Outer rotor shell for the drone's lift motors: four per aircraft, 160 a year. It carries the magnets round the stator and drives the propeller.

Heights are from the top of the shaft's flange, which is 42 mm across, has four M5 threads on a 30 mm circle and a 9.96 mm pilot standing up from it. The magnet ring is 113.96 mm outside and 102.2 inside, weighs 0.39 kg and lies from 11 to 39 mm below. The stator inside it, 101 mm across, ends at the same heights and must be cooled. The propeller's 52 mm hub sits on top of your part, on the same pilot and screws.

Peak torque is 22 N m, peak thrust 392 N, top speed 5,600 rpm. It works in open air and rain.

Magnets, pilot and propeller face must run true to each other at 5,600 rpm, so I turn the bell from 6061 bar.

A 2 mm wall round the magnets makes it 118 mm across. At full speed the ring pushes outward and puts about 21 MPa of hoop stress in that wall, so 2 mm is ample. The magnet seat ends in a shoulder that sets the ring's height, and the wall runs 4 mm past the ring below.

The top is 4 mm thick and is clamped between shaft flange and propeller, so thrust goes straight into the shaft. Six 22 mm holes on a 76 mm circle let air through to the stator. The spokes between them are 16 mm wide at the narrowest, and peak torque bends them at only some 6 MPa.

It is anodised black against weather. Magnet seat and pilot bore stay bare to keep their fits.

The part in FreeCAD (millimetres):

```python
"""Motor bell, propeller side up. The top of the shaft's flange lies at z = 69."""

import math

import FreeCAD as App
import Part
from FreeCAD import Vector

CLEAR = {2.5: 2.9, 3: 3.4, 4: 4.5, 5: 5.5, 6: 6.6, 8: 9}  # clearance holes
BELL_D, BELL_Z = 118, (26, 73)
STATOR_Z = (30, 58)
BELL_WALL, BELL_TOP, BELL_VENTS = 2, 4, (76, 6, 22)
PROP_BOLTS = 30
PROP_PILOT = 10


def turned(profile):
    """A body of revolution from (radius, height) corners."""
    points = [Vector(r, 0, z) for r, z in profile]
    face = Part.Face(Part.makePolygon(points + points[:1]))
    return face.revolve(Vector(0, 0, 0), Vector(0, 0, 1), 360)


def bell_profile():
    (z0, z1), r = BELL_Z, BELL_D / 2
    return [(r - BELL_WALL + 0.5, z0), (r - 0.5, z0), (r, z0 + 0.5), (r, z1 - 5), (r - 5, z1), (PROP_PILOT / 2, z1), (PROP_PILOT / 2, z1 - BELL_TOP), (r - 7, z1 - BELL_TOP), (r - 4, z1 - BELL_TOP - 3),
            (r - 4, STATOR_Z[1]), (r - BELL_WALL, STATOR_Z[1]), (r - BELL_WALL, z0 + 0.5)]


def polar_holes(circle_d, count, hole_d, start=0):
    """Cylinders through the bell's top, evenly spaced on a circle."""
    holes = []
    for i in range(count):
        a = math.radians(start + i * 360 / count)
        base = Vector(circle_d / 2 * math.cos(a), circle_d / 2 * math.sin(a), BELL_Z[1] - BELL_TOP - 1)
        holes.append(Part.makeCylinder(hole_d / 2, BELL_TOP + 2, base))
    return holes


part = turned(bell_profile())
vents = polar_holes(*BELL_VENTS)
bolts = polar_holes(PROP_BOLTS, 4, CLEAR[5], 45)

result = part.cut(vents + bolts)
Part.show(result)
```
